This part seals the lid of a robot mower's battery tub against rain and hosing. The lid comes off for service, so it must seal again after being opened.

Datum: x from the middle, y from the drive axle toward the tail.
- Lid and rim share an outline of 416 × 439 mm with 8 mm corners, centred at y = 46.5.
- The rim is flat over its outer 20 mm; further in, it bends down.
- Sixteen screws pass through, each in a metal spacer 9 mm across and 2 mm high that sets the gap: at x = ±199, y = −132, −45, 42, 129 and 215; and at x = −120, 0 and 120, y = −164 and 257.
- Screws may be tightened by hand, without a torque wrench.
- 1,000 a year.

Spacers fix the gap at 2 mm, so the seal's thickness decides how hard it is squeezed. Closed-cell EPDM foam 3 mm thick closes by a third: enough to follow a folded rim that isn't quite flat, and soft enough not to bow a sheet lid between screws. The spacers also stop a heavy hand from crushing it.

The ring is one piece, so no joint can leak. It is 20 mm wide, all of the rim's flat and none of the bend. The holes fit round the 9 mm spacers and leave 4.5 mm of foam outside them and 6.5 mm inside, so water that creeps down a screw still has foam between it and the tub.

It is laser-cut from sheet, which needs no die at this volume.

CAD program (CadQuery, mm):

```python
"""Lid gasket."""

import cadquery as cq

SIDES = (1, -1)
SHEET = 3
GASKET_T = 3
SPACER_D = 9
TUB_X = 185
TUB_FRONT = -150
TUB_BACK = 243
RIM_W = 23
RIM_LINE = 14
RIM_X = TUB_X + RIM_LINE
FOOT_Y = (-132, 215)
FEET = [(s * RIM_X, y) for s in SIDES for y in FOOT_Y]
LID_SCREWS = [(s * RIM_X, y) for s in SIDES for y in (-45, 42, 129)] + [(x, y) for x in (-120, 0, 120) for y in (TUB_FRONT - RIM_LINE, TUB_BACK + RIM_LINE)]


def rim_plate(inset, radius):
    return (
        cq.Workplane("XY")
        .center(0, (TUB_BACK + TUB_FRONT) / 2)
        .rect(2 * (TUB_X + RIM_W - inset), TUB_BACK - TUB_FRONT + 2 * (RIM_W - inset))
        .extrude(GASKET_T)
        .edges("|Z")
        .fillet(radius)
    )


holes = cq.Workplane("XY").pushPoints(LID_SCREWS + FEET).circle(SPACER_D / 2).extrude(GASKET_T)

result = rim_plate(0, 8).cut(rim_plate(RIM_W - SHEET, 3)).cut(holes)
```
